The right flank of a pool robot needs a cover that also holds the outer ends of its running gear.

Datum: x from the machine's middle, y along it from the centre, z from the floor.
- Two 10 mm axles end at x 197, y ±160, z 47.5, tapped M4. Belt and track pull one sideways with 105 N. Bush collars turn up to x 189.
- 10 mm posts: y ±65, z 37.9, free from x 179.5 to 186.5; y 92, z 57.5, free from x 163 to 170. The cover must keep their rollers on; the one at y 92 turns on a 22 mm eccentric.
- Chassis screws, 3.5 mm: y ±28, z 95.5, seat at x 168.
- Wheels, 70 mm across, reach x 187.5; the track round them, 72 mm across, reaches x 184.5.
- Bumpers, 58 mm: y ±162, z 51, seat at x 208, three 5 mm studs on a 17 mm radius. They reach x 215 and must touch walls before the cover does. A tail on each takes the place of the cover's lower corner, beyond y ±164 and below z 53.
- Body shells above: the cover carries on their skin up to a 0.4 mm seam, which arches from z 134 at the middle to z 153 at y ±160.
- The same tool, turned half round, should serve the left flank, where an insert adds a port for the floating cable.
- Sun, knocks, pool water.
- 20,000 a year.

One moulding does both jobs: a 2.5 mm skin outside, bearings for the running gear inside. ASA stands the sun unpainted.

Each axle enters a boss with a 10.2 mm bore and stops against a 3 mm floor, which its M4 screw clamps from outside. The boss ends at x 189.7, 0.7 mm clear of the bush collar.

The posts get sockets with 10.8 mm bores. The post at y 92 has a twin socket at y −92, which stays empty here but is needed when the shape is turned for the other flank.

The 105 N pull would twist a plain shell. Ribs 1.6 mm thick therefore tie axle bosses, sockets and screw bosses together. They stop at x 190 beside the wheels and 187 beside the track, 2.5 mm clear of both.

The outer face lies at x 210, behind the bumpers' 215, so they meet walls before it does. Their seats have three 5.2 mm holes each for the studs to snap into.

The model, in build123d:

```python
"""Right side cover."""

import math
from functools import cache
from build123d import *

WALL = 2.5
DRAFT = 0.6  # degrees
CLEAR = 4.0
M4_CLEAR = 4.5
HULL_END = 200
CROWN, CROWN_R = (256, 230), 900
HALF_WIDTH, CREASE, SHOULDER = (181, 158), (210, 183), (32, 42)
BILGE, KEEL, BILGE_W = (112, 160), (78, 118), 45
FLANK_LEAN = 2
SKIRT_X, SKIRT_TOP, SKIRT_END, SKIRT_TOE = 141, 134, (160, 153), (176, 122)  # seam against the body shells
FENDER = [
    (210, 85, 100, (54, 98), (76, 94), (125, 86), (160, 77), (180, 66), (185, 52), (176, 38)),
    (205, 62, 120, (58, 116), (77, 106), (125, 98.5), (163, 88), (186, 72), (193, 52), (180, 30)),
    (202, 35, 123.5, (58, 120), (77, 109.5), (125, 102), (164, 91.5), (188.5, 74), (196, 52), (182, 27.5)),
    (197, 10, 125.5, (58, 122), (77, 110.5), (125, 103), (165, 93), (190, 75), (198, 52), (183, 26.5)),
    (189, 15, 127.5, (58, 123.5), (79, 111), (126, 103.5), (165, 93.5), (190.5, 75.5), (198.5, 52), (183.5, 26)),
    (181, 15, 133.5, (60, 129), (88, 111), (128, 103.7), (165, 94), (191, 76), (199, 52), (184, 25.5)),
    (SKIRT_X, 0, 136, (64, 133), (94, 113), (130, 106), (165, 96), (193, 78), (201, 52), (185, 24)),
]
WHEEL_ARCH = [(130, 97), (143, 97), (150, 85), (160, 80), (185, 73), (193, 68), (196, 54)]
NOTCH_Y, NOTCH_Z = 46, 37
COVER_SCREW_Y, COVER_SCREW_Z = 28, 95.5
BUMPER_Y, BUMPER_Z, BUMPER_R, BUMPER_X = 162, 51, 29, 208
BUMPER_STUD, BUMPER_STUD_R = 5, 17
SOCKET_FIN_R = 13.2  # four fins on the socket for the post at y 92 keep that post's roller on its eccentric
TRUSS_T, TRUSS_X, TRUSS_WHEEL_X = 1.6, 187, 190  # inner ribs, and where they end beside track and wheel
TRUSS_TOPS = [(100, 115), (145, 110)]  # (y, z) toward which two of them rise
AXLE_Y, AXLE_Z = 160, 47.5
AXLE_D = 10
AXLE_X = 197
WHEEL_X = 187.5
END_PLAY = 0.7
BUSH_COLLAR = (18, 1.5)
BELT_X = (153, 163)
GUIDE_D = 36
GUIDE_L = 10
POST_D = 10
TENSION_POST = (92, 57.5)
LANE_R = 31.65
COG = (6, 3.4, 4)
TRACK_GUIDE = (65, AXLE_Z - LANE_R + COG[2] + GUIDE_D / 2 + 0.05), 169.5  # (y, z) and x
COVER_BOSS_X = 165.5
TOP, SIDE, FRONT = Plane.XY, Plane.YZ, Plane.XZ  # levels on them are z, x and -y
BOTH = (-1, 1)


def tan(degrees):
    return math.tan(math.radians(degrees))


def polar(radius, degrees):
    return radius * math.cos(math.radians(degrees)), radius * math.sin(math.radians(degrees))


def ring(radius, count, first=0):
    return [polar(radius, first + 360 * k / count) for k in range(count)]


def rod(d, a, b, at=(0, 0), on=TOP, draft=0.0):
    """A round post or hole of diameter d at level a, which narrows by the draft toward level b."""
    foot = Plane(on.from_local_coords((*at, a)), on.x_dir, on.z_dir * (1 if b > a else -1))
    if not draft:
        return Solid.make_cylinder(d / 2, abs(b - a), foot)
    return Solid.make_cone(d / 2, d / 2 - abs(b - a) * tan(draft), abs(b - a), foot)


def outline(points, radius=0.0):
    """A flat face through the points, its corners rounded."""
    face = Face(Wire.make_polygon(points))
    return face.fillet_2d(radius, face.vertices()) if radius else face


def oblong(w, h, r):
    """A rectangle about the origin with round corners; a slot where r is half its height."""
    with BuildSketch() as shape:
        if r >= h / 2:
            SlotOverall(w, h)
        elif r:
            RectangleRounded(w, h, r)
        else:
            Rectangle(w, h)
    return shape.face()


def prism(face, a, b, on=TOP, draft=0.0):
    """The face, or the polygon through these points, drawn from level a to level b, narrowing by the draft."""
    face = face if isinstance(face, Face) else outline(face)
    face = face if face.normal_at().Z > 0 else -face
    way = Vector(0, 0, abs(b - a))
    solid = Solid.extrude_taper(face, way, draft) if draft else Solid.extrude(face, way)
    return on.location * Pos(0, 0, a) * (solid if b > a else solid.mirror(TOP))


def bar(w, h, a, b, at=(0, 0), on=TOP, draft=0.0, r=0.0):
    """A block or pocket, w by h at level a, which narrows by the draft toward level b."""
    if draft and r:
        less = abs(b - a) * tan(draft)
        ends = [Pos(*at, a) * oblong(w, h, r), Pos(*at, b) * oblong(w - 2 * less, h - 2 * less, r - less)]
        return Solid.make_loft([on.location * end.outer_wire() for end in ends], ruled=True)
    return prism(Pos(*at) * oblong(w, h, r), a, b, on, draft)


def span(x, y, z):
    """The box between these limits."""
    return Solid.make_box(*(abs(b - a) for a, b in (x, y, z)), Plane((min(x), min(y), min(z))))


def pair(shape, plane=SIDE):
    return [shape, shape.mirror(plane)]


def around(shape, count, first=0):
    return [Rot(0, 0, first + 360 * k / count) * shape for k in range(count)]


def along(sizes, y):
    return sizes[0] + (sizes[1] - sizes[0]) * (y / HULL_END) ** 2


def frame(y, inset, crown, half, crease, shoulder, bilge, keel, bilge_w):
    """A section across the hull: crowned top, shoulders, leaning flanks, round bilges and a flat keel."""
    crown, half, keel, lean = crown - inset, half - inset, keel + inset, tan(FLANK_LEAN)
    x = half - shoulder + 0.6 * inset
    z, slope = crown - x * x / (2 * CROWN_R), x / CROWN_R
    knee = (z - crease - slope * (half - x)) / (1 - slope * lean)
    flank = lambda height: (half + lean * (crease - height), height)
    heel = (half - bilge_w + 0.6 * inset, keel)
    side = [[(x, z), flank(crease + knee), flank(crease)], [flank(crease), flank(bilge)], [flank(bilge), flank(keel), heel]]
    other = [[(-u, v) for u, v in reversed(curve)] for curve in reversed(side)]
    curves = [[(-x, z), (0, 2 * crown - z), (x, z)], *side, [heel, other[0][0]], *other]
    return Wire([Edge.make_bezier(*((u, y, v) for u, v in curve)) for curve in curves])


@cache
def hull(inset=0.0):
    """The whole body above the rollers, so far inside its skin."""
    end = HULL_END + 12 + inset
    sizes = lambda y: [along(s, y) for s in (CROWN, HALF_WIDTH, CREASE, SHOULDER, BILGE, KEEL)]
    return Solid.make_loft([frame(y, inset, *sizes(y), BILGE_W) for y in (-end, 0, end)])


def skirt_zone(grow=0.0):
    """The patch of the right flank that belongs to the side cover."""
    (y0, z0), (y1, z1) = SKIRT_END, SKIRT_TOE
    top, toe, heel = (y0 + grow, z0 + grow), (y1 + grow, z1), (y1 - 26 + grow, 90)
    left = lambda point: (-point[0], point[1])
    with BuildSketch() as patch:
        with BuildLine():
            ThreePointArc(left(top), (0, SKIRT_TOP + grow), top)
            Polyline(top, toe, heel, (heel[0], 60), (-heel[0], 60), left(heel), left(toe), left(top))
        make_face()
        fillet(patch.vertices().filter_by_position(Axis.Y, 100, 200), 7 + grow)
    return prism(patch.face(), SKIRT_X - grow, 200, SIDE)


def fender_frame(row, inset):
    x, lean, hump, *points = row
    across, inward = polar(inset, lean)
    line = [Vector(-points[0][0], points[0][1]), Vector(0, hump), *map(Vector, points), Vector(0, points[-1][1])]
    normals = [((b - a).normalized() + (c - b).normalized()).normalized().cross(Vector(0, 0, 1)) for a, b, c in zip(line, line[1:], line[2:])]
    moved = [point + normal * across for point, normal in zip(line[1:], normals)]
    rear, front = ([Vector(x - inward, s * p.X, p.Y) for p in moved] for s in (1, -1))
    arch = lambda side: Edge.make_spline(side[2:], parameters=[0, 4.8, 8.8, 11.6, 13.9, 16.6])
    hump_line = Edge.make_bezier(front[1], rear[0] * 2 - (front[1] + rear[1]) / 2, rear[1])
    return Wire([hump_line, Edge.make_line(*rear[1:3]), arch(rear), Edge.make_line(rear[-1], front[-1]), arch(front),
                 Edge.make_line(front[2], front[1])])


@cache
def fender(inset=0.0):
    """The body of the right side cover: facet, rounded edge, swept top and inner shelf."""
    rows = [*FENDER[:-1], (FENDER[-1][0] - inset, *FENDER[-1][1:])]
    frames = [fender_frame(row, inset) for row in rows]
    bands = [Solid.make_loft(frames[a:b + 1], ruled=b - a == 1) for a, b in ((0, 1), (1, 3), (3, 5), (5, 6))]
    sides = [face for band in bands for face in band.faces() if face.bounding_box().size.X > 0.1]
    return Solid(Shell([Face(frames[0]), *sides, Face(frames[-1])])).fix()


def bumper_corner(grow=0.0):
    """The lower front corner of the right side cover, which the bumper's tail takes over."""
    return span((190, 220), (-210, -BUMPER_Y - 2 + grow), (10, BUMPER_Z + 2 + grow))


def bumper_studs():
    return [(-BUMPER_Y + y, BUMPER_Z + z) for y, z in ring(BUMPER_STUD_R, 3, 90)]


def wheel_arch():
    arch = outline([*WHEEL_ARCH, (WHEEL_ARCH[-1][0], 0), (WHEEL_ARCH[0][0], 0)])
    return prism(arch.fillet_2d(6, [v for v in arch.vertices() if v.Y > 50 and 135 < v.X < 195]), -230, 230, FRONT)


def sill_notch():
    """The step in the lower edge, behind which the track shows."""
    def edge(x, less):
        half = [(NOTCH_Y - 3 - less, NOTCH_Z - less), (NOTCH_Y + 12 - less, 15)]
        return (SIDE.location * Pos(0, 0, x) * outline([*half, *((-y, z) for y, z in reversed(half))], 5)).outer_wire()
    return Solid.make_loft([edge(WHEEL_ARCH[-1][0], 1.2), edge(215, 0)], ruled=True)


def cover_truss():
    # Ribs that tie the axles' bosses to the sockets and the screws' bosses, so that the belt's pull doesn't twist the cover
    def rib(a, b, x):
        way = math.degrees(math.atan2(b[1] - a[1], b[0] - a[0]))
        return SIDE.location * Pos(a) * Rot(0, 0, way) * fin(0, math.dist(a, b), TRUSS_T, FENDER[0][0], x) & fender(1)
    axle, guide, (y, z) = (AXLE_Y, AXLE_Z), TRACK_GUIDE[0], (COVER_SCREW_Y, COVER_SCREW_Z)
    fin_end = (TENSION_POST[0] + SOCKET_FIN_R - 1.2, TENSION_POST[1])
    by_wheel = [(axle, fin_end), *zip((axle, TENSION_POST), TRUSS_TOPS)]
    by_track = [(TENSION_POST, (y, z)), (TENSION_POST, guide), (guide, (-y, z)), ((y, z), (y, SKIRT_TOP))]
    rear = [rib(*ends, TRUSS_WHEEL_X) for ends in by_wheel] + [rib(*ends, TRUSS_X) for ends in by_track]
    return [rib((-y, z), (y, z), TRUSS_X), *(shape for one in rear for shape in pair(one, FRONT))]


@cache
def make_right_side_cover():
    """It carries both axles and the far ends of the roller posts."""
    ends = [(s * BUMPER_Y, BUMPER_Z) for s in BOTH]
    axles = [(s * AXLE_Y, AXLE_Z) for s in BOTH]
    wells = [(s * COVER_SCREW_Y, COVER_SCREW_Z) for s in BOTH]
    sockets = [((s * y, z), x + GUIDE_L + 0.5) for s in BOTH for (y, z), x in (TRACK_GUIDE, (TENSION_POST, BELT_X[0]))]
    keepers = around(fin(0, SOCKET_FIN_R, 2.2, FENDER[0][0], BELT_X[1] + 0.5, 1), 4)
    face = FENDER[0][0]
    ribs = [bar(1.6, 100, face + 2, 198, (y, 76), SIDE, DRAFT) for y in (-115, -47.5, 47.5, 115)]
    room = fender(WALL).cut(*(rod(2 * BUMPER_R + 5, BUMPER_X - WALL, 215, at, SIDE) for at in ends))
    room = room.fuse(*(rod(2 * BUMPER_R - 1.5, 190, BUMPER_X - WALL, at, SIDE, 3) for at in ends))
    with BuildPart() as cover:
        add(fender())
        add([rod(2 * BUMPER_R + 3.6, 191, BUMPER_X, at, SIDE, 3) for at in ends])
        add(hull() & skirt_zone())
        add(room.cut(*ribs), mode=Mode.SUBTRACT)
        add(hull(WALL), mode=Mode.SUBTRACT)
        add([wheel_arch(), sill_notch()], mode=Mode.SUBTRACT)
        # Bosses for the screws and the axles, sockets for the posts
        add([rod(13.2, face - 1.7, COVER_BOSS_X + WALL, at, SIDE, DRAFT) for at in wells])
        add([rod(AXLE_D + 7.4, BUMPER_X - 1, WHEEL_X + BUSH_COLLAR[1] + END_PLAY, at, SIDE, DRAFT) for at in axles])
        add([rod(POST_D + 5.2, face, x, at, SIDE, DRAFT) & fender(1) for at, x in sockets])
        add([SIDE.location * Pos(s * TENSION_POST[0], TENSION_POST[1]) * keeper & fender(1) for s in BOTH for keeper in keepers])
        add(cover_truss())
        # Seats for the bumpers, then the holes
        add([rod(2 * BUMPER_R + 0.8, BUMPER_X, 215, at, SIDE) for at in ends], mode=Mode.SUBTRACT)
        add(pair(bumper_corner(0.3).cut(rod(48, 180, 220, ends[0], SIDE)), FRONT), mode=Mode.SUBTRACT)
        add([rod(8.6, face + 1, COVER_BOSS_X + 2 * WALL, at, SIDE, DRAFT) for at in wells]
            + [rod(CLEAR, COVER_BOSS_X, face, at, SIDE) for at in wells], mode=Mode.SUBTRACT)
        add([rod(AXLE_D + 0.2, 180, AXLE_X, at, SIDE) for at in axles] + [rod(M4_CLEAR, 190, 205, at, SIDE) for at in axles], mode=Mode.SUBTRACT)
        add([rod(13, face, AXLE_X + 3, at, SIDE, DRAFT) for at in axles], mode=Mode.SUBTRACT)
        add([rod(POST_D + 0.8, x, face, at, SIDE, DRAFT) & fender(WALL) for at, x in sockets], mode=Mode.SUBTRACT)
        add([rod(BUMPER_STUD + 0.2, 200, 212, (s * y, z), SIDE) for s in BOTH for y, z in bumper_studs()], mode=Mode.SUBTRACT)
    return cover.part


def fin(r0, r1, t, a, b, lean=0.0):
    """A radial rib, t thick at level a, that thins toward level b while its outer edge moves in by the lean."""
    less, shift = abs(b - a) * tan(DRAFT), abs(b - a) * tan(lean)
    ends = [(r0, r1, t / 2, a), (r0, r1 - shift, t / 2 - less, b)]
    return Solid.make_loft([Wire.make_polygon([(u, -w, z), (v, -w, z), (v, w, z), (u, w, z)]) for u, v, w, z in ends], ruled=True)


result = make_right_side_cover()
```
